Our rover runs on foam-filled tyres, 150 x 48 mm, which can't be stretched over a rim. So each wheel has two of this part, back to back on the wheel's mid-plane, with the tyre held between them.

From the mid-plane outward, for one part:
- Tyre bead: bore 69.4 mm, outer face 18.2 mm out when free. It should be pressed in to 17 mm. The bead's side face is about 82 mm across.
- Hub: a 23.96 mm boss centres the part, and four M5 bolts on a 45 mm circle clamp both parts to a flange 56 mm across.
- On the hull side, screw heads of the bearing housing begin 21.8 mm out.

A kerb hits the wheel with 300 N. It runs in water, grit and cement dust. 320 a year.

One shape serves both sides of the wheel, which doubles the batch and halves the spares. It is turned from 6061 bar, as 320 a year in one simple round shape need no casting tool, and anodised black against water and wear. Wet cement attacks that layer, so it has to be rinsed off.

The bead seat is 70 mm, 0.6 mm over the tyre's bore, so the bead sits tight and centred. A 1 mm chamfer leads it on. The flange is 81 mm across and begins 17 mm out, so drawing the bolts up nips each bead by 1.2 mm. The flange's edges are rounded to 0.8 mm to spare the rubber.

The web is 2.5 mm and the wall under the seat 2 mm, joined by a 3 mm radius. That leaves a flat 60 mm across for the hub's flange. The 24 mm bore fits the boss with 0.04 mm of clearance. In all the part is 19 mm deep, clear of the screw heads.

The model, in build123d:

```python
"""Rim half. Two of them, bolted back to back, nip the tyre's beads."""

import math
from build123d import *

CLEAR = {2.5: 2.9, 3: 3.4, 4: 4.5, 5: 5.5, 6: 6.6}  # ISO 273, medium
HUB_D = 24
LEAD = 0.5  # lead-in chamfer
WHEEL_PCD = 45
RIM_D, RIM_FLANGE_D, RIM_W, RIM_WEB, RIM_WALL = 70, 81, 34, 2.5, 2
RIM_EDGE, RIM_LIP_R, RIM_DISH_R = 1, 0.8, 3


def sin(degrees):
    return math.sin(math.radians(degrees))


def cos(degrees):
    return math.cos(math.radians(degrees))


def polar(radius, angles):
    return [(radius * cos(a), radius * sin(a)) for a in angles]


DIAGONALS = (45, 135, 225, 315)
WHEEL_HOLES = polar(WHEEL_PCD / 2, DIAGONALS)


def turned(outline, mode=Mode.ADD):
    """Revolves an outline of (radius, z) or (radius, z, fillet) about z."""
    with BuildSketch(Plane.XZ) as half:
        Polygon(*[p[:2] for p in outline], align=None)
        for p in outline:
            if len(p) > 2:
                fillet(half.vertices().sort_by_distance(p[:2])[0], p[2])
    revolve(half.sketch, Axis.Z, mode=mode)


def holes(place, points, d, depth, mode=Mode.SUBTRACT):
    """Round holes from the plane of a place, down its z."""
    with BuildSketch(Plane(place)) as rounds:
        with Locations(*points):
            Circle(d / 2)
    extrude(rounds.sketch, amount=-depth, mode=mode)


inner, top = RIM_D / 2 - RIM_WALL, RIM_W / 2 + RIM_WALL
with BuildPart() as rim:
    turned([(HUB_D / 2 + LEAD, 0), (RIM_D / 2 - RIM_EDGE, 0), (RIM_D / 2, RIM_EDGE), (RIM_D / 2, RIM_W / 2), (RIM_FLANGE_D / 2, RIM_W / 2, RIM_LIP_R), (RIM_FLANGE_D / 2, top, RIM_LIP_R),
            (inner, top, RIM_WALL), (inner, RIM_WEB, RIM_DISH_R), (HUB_D / 2 + LEAD, RIM_WEB), (HUB_D / 2, RIM_WEB - LEAD), (HUB_D / 2, LEAD)])
    holes(Pos(0, 0, RIM_WEB), WHEEL_HOLES, CLEAR[5], RIM_WEB)

result = rim.part
```
